This panel closes the cable box at the back of a robot's base and carries everything that plugs in there. Datum: the panel's centre, seen from outside, x to the right, y up.

- **Box:** opening 190 × 148, with corners of 22 radius, in a milled face 170 high and at least 207 wide. M5 threads at (±93, ±74).
- **Two connector housings**, centred at (46, 15) and (−18, 15). Each has a body of 34 × 78 behind the panel and four M4 screws, 32 apart across and 103 up.
- **Inside:** a tray with batteries and a circuit board hangs on two M4 screws at (±56, −50). An earth bar is held by two M4 at (82, 15 ± 37).

Plugs are pushed in and latched by hand. A fitter must be able to draw the panel out with everything still on it, with no loose nuts inside. Dusty hall, 0 to 40 °C. Quantity: 1,500 a year.

Everything hangs on the panel and no nuts are allowed, so the plate itself must hold threads. Mild steel 4.76 mm thick gives an M4 thread 4.76 / 0.7, nearly seven turns. All twelve M4 holes are tapped through.

The blank is flat, 204 × 166 with 7 mm corners. It laps the opening by 7 mm at the sides and 9 mm above and below, and stays inside the milled face. A laser cuts the outline and windows with no tool to make. The part is then tumbled and painted, with all twelve threads plugged and a strip of 11 × 86 masked on the back, centred at (82, 15). The earth bar sits there on bare steel and so earths the panel; on paint it might not, and a fault inside could make the panel live.

The two connector windows are 35 × 86, which clears the bodies and leaves 29 mm of steel between them. Four Ø6 holes for the M5 screws give half a millimetre more play than a normal clearance hole, so the loaded panel goes on easily.

CAD program (CadQuery, mm):

```python
"""Connector panel."""

import cadquery as cq

CLEAR = {3: 3.4, 4: 4.5, 5: 5.5, 6: 6.6, 8: 9, 10: 11, 14: 15.5}
PLATE_T = 4.76
FOOT_T = 20
BOX_TOP = 190
BOX_MID = (FOOT_T + BOX_TOP) / 2
PANEL_SIZE, PANEL_SCREWS = (204, 166), (186, 148)
INLETS = [(46, 15), (-18, 15)]
INLET_CUT = (35, 86)
INLET_SCREWS = (32, 103)
EARTH_AT = (82, 15)
EARTH_BAR_SCREWS = [(0, -37), (0, 37)]
TRAY_Z = 38
TRAY_SCREW_Y = 56
TRAY_SCREW_Z = 17
TAPPED_D = 4

TRAY_POINTS = [(way * TRAY_SCREW_Y, TRAY_Z + TRAY_SCREW_Z - BOX_MID) for way in (-1, 1)]
EARTH_POINTS = [(EARTH_AT[0] + x, EARTH_AT[1] + y) for x, y in EARTH_BAR_SCREWS]

inlet_cuts = (
    cq.Workplane("XY")
    .pushPoints(INLETS)
    .rect(*INLET_CUT)
    .extrude(PLATE_T)
    .edges("|Z")
    .fillet(2)
)

panel = (
    cq.Workplane("XY")
    .rect(*PANEL_SIZE)
    .extrude(PLATE_T)
    .edges("|Z")
    .fillet(7)
    .cut(inlet_cuts)
    # panel screws
    .faces(">Z")
    .workplane(origin=(0, 0, 0))
    .rarray(*PANEL_SCREWS, 2, 2)
    .hole(CLEAR[5] + 0.5)
    # inlet, tray and earth screws
    .faces(">Z")
    .workplane(origin=(0, 0, 0))
    .pushPoints(INLETS)
    .rect(*INLET_SCREWS, forConstruction=True)
    .vertices()
    .hole(TAPPED_D)
    .faces(">Z")
    .workplane(origin=(0, 0, 0))
    .pushPoints(TRAY_POINTS + EARTH_POINTS)
    .hole(TAPPED_D)
)

result = panel
```
